- Closes one flank of a pipe crawler's hull and carries that side's wheel drive. 400 a year.
- Datum: front axle line on the hull's flat flank; y rearward, z up.
- Hull opening: 56 high, ends of radius 32 at y −2.5 and 340. Its seal cord runs 3 outside the edge.
- Hull threads, M4: y 20, 52, 82, 146, 204, 262, 320 at z ±36; y −39 and 376 at z ±22. Hull dowels, 4 mm: y −50 and 382.
- Front bearing cartridge: 46 mm, centred at y −2.5, turned to set a chain.
- Rear cartridge: 38 mm spigot at y 340, six M3 on a 46 circle. Its 60 mm flange seals 8 mm outside the flank.
- Motor bracket inside: M6 at y 272.5 and 293.5; 4 mm dowels at y 283, z ±7.5.
- Handle lug outside: 6 mm plate, y 44 to 90, from z 29 upward, held by the upper screws at y 52 and 82.
- Flat flank: y −89 to 395, z −48 to 48. The nose slopes cut off its front corners: 15.4 long × 12 high below, 14.5 × 9 above.
- 0.7 bar inside; 560 N wheel shocks; sewage.

The cover is both a lid and the drive's base, so I mill it from 6061-T6 plate, 8 mm thick to suit the rear flange. Both cartridge seats are bored in one set-up, which keeps the axles parallel.

Gas pushes on about 25,100 mm² inside the seal: × 0.07 MPa = 1.8 kN, or 98 N for each of 18 countersunk M4 screws.

The rear dowel has a round hole reamed 4.03. The front one has a 5 × 4.1 slot, so an error in their 432 mm spacing can't jam the cover. The bracket's dowel holes are closer, 4.01, because they set a gear mesh.

A pocket 5 mm deep between the axles saves weight. Its edge stays 5 mm inside the seal line, leaving that face whole. Outside, a 7 mm chamfer removes the edge that would catch on pipe joints, and still leaves flat metal round the screw heads.

The part in CadQuery (millimetres):

```python
"""Side cover, as it lies on the left flank. x is measured from the hull's middle, so the flank is at x = 66; y and z are the brief's."""

import cadquery as cq

BOTH = (1, -1)
CLEAR = {2: 2.4, 2.5: 2.9, 3: 3.4, 4: 4.5, 5: 5.5, 6: 6.6, 8: 9}  # ISO 273
SUNK_HEAD = 2.24  # ISO 10642: head over thread
GROOVE = {2: (2.7, 1.5), 1.5: (2.1, 1.15)}  # O-ring cord: width and depth of its groove
LEAD_IN = 0.5
DOWEL_SLIP, MESH_SLIP = 0.03, 0.01  # a dowel's hole is reamed over size in the piece that comes off, and less so where it sets a gear's mesh


def stacked(*spots):
    """Each spot and its mirror image in the second coordinate."""
    return [(u, side * v) for u, v in spots for side in BOTH]


WHEELBASE = 340
BODY_X = 66
NOSE_Y = -89
TAIL_Y = 395
LUG_SCREWS = [(52, 36), (82, 36)]
COVER_SCREWS = stacked(*[(y, 36) for y in (20, 146, 204, 262, WHEELBASE - 20)], (-39, 22), (WHEELBASE + 36, 22))
COVER_SCREWS += [(y, -z) for y, z in LUG_SCREWS]
COVER_DOWELS = [(-50, 0), (WHEELBASE + 42, 0)]
DOWEL_SLOT, DOWEL_DEPTH = (5, 4.1), 4.5  # in the cover, the front dowel has a slot and the rear one a hole
COVER_T, COVER_Z, COVER_Y, COVER_CORNER, COVER_R, COVER_CHAMFER = 8, 48, (NOSE_Y + 1, TAIL_Y - 1), (16, 10), 12, 7
COVER_X = BODY_X + COVER_T
COVER_POCKETS, COVER_POCKET_DEPTH = [(34, 252, -26, 26, 9)], 5
SPIGOT_D = 38
CARTRIDGE_PCD = 46
CARTRIDGE_SEAL = 52.5
ECCENTRICITY = 2.5
ECCENTRIC_D = 46
PINION_HUB = (24, 40)
MOTOR_Y = 260
MOTOR_PLATE_T = 6
BRACKET_Y = (MOTOR_Y + MOTOR_PLATE_T, WHEELBASE - PINION_HUB[1])
BRACKET_SCREWS = [(BRACKET_Y[0] + 6.5, 0), (BRACKET_Y[1] - 6.5, 0)]
BRACKET_DOWELS = stacked((sum(BRACKET_Y) / 2, 7.5))


def beside(x, y=0):
    """The plane at x, drawn in (y, z); it faces left."""
    return cq.Workplane("YZ", origin=(x, y, 0))


def inside(y):
    """The cover's inner face, with its origin at y; it faces right."""
    return cq.Workplane(cq.Plane(origin=(BODY_X, y, 0), xDir=(0, 1, 0), normal=(-1, 0, 0)))


def rounded(u0, u1, v0, v1, radius):
    """A pocket with round corners, as a solid on the inner face."""
    return (
        beside(BODY_X)
        .center((u0 + u1) / 2, (v0 + v1) / 2)
        .rect(u1 - u0, v1 - v0)
        .extrude(COVER_POCKET_DEPTH)
        .edges("|X")
        .fillet(radius)
    )


def dowel_hole(d, spot):
    """A reamed hole with its lead-in and the end of its pilot drill, open to the inner face."""
    r, lead_in = d / 2, 0.3
    pilot = round(d, 1) - 0.2
    deep = DOWEL_DEPTH + 0.7
    section = [
        (0, 0),
        (0, r + lead_in),
        (lead_in, r),
        (DOWEL_DEPTH, r),
        (DOWEL_DEPTH, pilot / 2),
        (deep, pilot / 2),
        (deep + 0.3 * pilot, 0),
    ]
    return (
        cq.Workplane("XY")
        .polyline(section)
        .close()
        .revolve(360, (0, 0, 0), (1, 0, 0))
        .translate((BODY_X, *spot))
    )


half = [(COVER_Y[1], COVER_Z), (COVER_Y[0] + COVER_CORNER[0], COVER_Z), (COVER_Y[0], COVER_Z - COVER_CORNER[1])]
cover = (
    beside(BODY_X)
    .polyline(half + [(y, -z) for y, z in half[::-1]])
    .close()
    .extrude(COVER_T)
    .edges("|X")
    .filter(lambda e: e.Center().y < 0)
    .fillet(COVER_R)
    .faces(">X")
    .edges()
    .chamfer(COVER_CHAMFER)
)

for pocket in COVER_POCKETS:
    cover = cover.cut(rounded(*pocket))
cover = cover.cut(beside(BODY_X).pushPoints(COVER_DOWELS[:1]).slot2D(*DOWEL_SLOT).extrude(DOWEL_DEPTH))

# O-ring groove around the cartridge
groove_width, groove_depth = GROOVE[1.5]
groove_r = (CARTRIDGE_SEAL + 1.5) / 2
cover = cover.cut(
    beside(COVER_X, WHEELBASE)
    .circle(groove_r + groove_width / 2)
    .circle(groove_r - groove_width / 2)
    .extrude(-groove_depth)
)

# cover screws, bracket screws and cartridge seat, from the outside
cover = (
    cover.copyWorkplane(beside(COVER_X))
    .pushPoints(COVER_SCREWS + LUG_SCREWS)
    .cskHole(CLEAR[4], SUNK_HEAD * 4, 90)
    .copyWorkplane(beside(COVER_X))
    .pushPoints(BRACKET_SCREWS)
    .hole(CLEAR[6])
    .copyWorkplane(beside(COVER_X, WHEELBASE))
    .cskHole(SPIGOT_D, SPIGOT_D + 2 * LEAD_IN, 90)
)

# eccentric seat with the lead-in of its ring, and cartridge screws, from the inside
cover = (
    cover.copyWorkplane(inside(-ECCENTRICITY))
    .cskHole(ECCENTRIC_D, ECCENTRIC_D + 2, 90)
    .copyWorkplane(inside(WHEELBASE))
    .polarArray(CARTRIDGE_PCD / 2, 0, 360, 6)
    .cskHole(CLEAR[3], SUNK_HEAD * 3, 90)
)

# rear dowel and bracket dowels
cover = cover.cut(dowel_hole(4 + DOWEL_SLIP, COVER_DOWELS[1]))
for spot in BRACKET_DOWELS:
    cover = cover.cut(dowel_hole(4 + MESH_SLIP, spot))

result = cover
```
